A clear document pocket needs a hidden skeleton that keeps its films taut and lets it be bowed by hand for removal.

- Shape: a closed rectangle, 229 x 319 mm on its centre line.
- It runs inside a soft plastic bead of 3 mm outside diameter, which must keep a wall of at least 0.5 mm.
- One long side is the hinge. Metal clasps grip it near both ends, so it must be straight to within 5 mm of each corner point.
- In removal the hinge side is bowed 29 mm at its middle, and must come back flat.
- A hand may press the opposite side with 4 N across the pocket while the hinge is held. The two short sides share this as levers 223 mm long.
- Mass: at most 25 g.
- Quantity: 500,000 a year.

Bowing decides the material. With 1.8 mm wire the strain is 12 x 29 x 0.9 / 319² = 0.31 %, about 630 MPa in steel. The hand load gives 2 x 223 / 0.573 = 780 MPa in each short side. Soft wire would stay bent at either figure, so this is spring steel.

At 1.8 mm the bead keeps a 0.6 mm wall, and the 1.09 m of wire weighs about 22 g.

A CNC bender makes four equal corners of 4.5 mm radius on the centre line. That is two wire diameters on the inside, and leaves the hinge side straight to within 4.5 mm of the corner points. The ends meet with a 0.2 mm gap in a short side, 25 mm from the corner away from the hinge. There the joint is clear of both the clasps and the side that is bowed. Both ends are straight, ready for a joining piece.

CAD program (CadQuery, mm):

```python
"""Wire frame."""

import cadquery as cq

POCKET_W, POCKET_H, CORNER_R = 232, 322, 4.5
BEAD = 3
WIRE, WIRE_GAP = 1.8, 0.2
FRAME_W, FRAME_H = POCKET_W - BEAD, POCKET_H - BEAD  # on the wire's centre line
JOINT_X = FRAME_W / 2 - 25  # the wire's ends meet in the bottom side, where it is bent least
diameter = WIRE

x, y = FRAME_W / 2, FRAME_H / 2
start, end = (JOINT_X + WIRE_GAP / 2, -y), (JOINT_X - WIRE_GAP / 2, -y)
path = (
    cq.Workplane("XY")
    .moveTo(*start)
    .lineTo(x - CORNER_R, -y)
    .tangentArcPoint((CORNER_R, CORNER_R))
    .lineTo(x, y - CORNER_R)
    .tangentArcPoint((-CORNER_R, CORNER_R))
    .lineTo(-x + CORNER_R, y)
    .tangentArcPoint((-CORNER_R, -CORNER_R))
    .lineTo(-x, -y + CORNER_R)
    .tangentArcPoint((CORNER_R, -CORNER_R))
    .lineTo(*end)
)
wire = cq.Workplane("YZ", origin=(*start, 0)).circle(diameter / 2).sweep(path)

result = wire
```
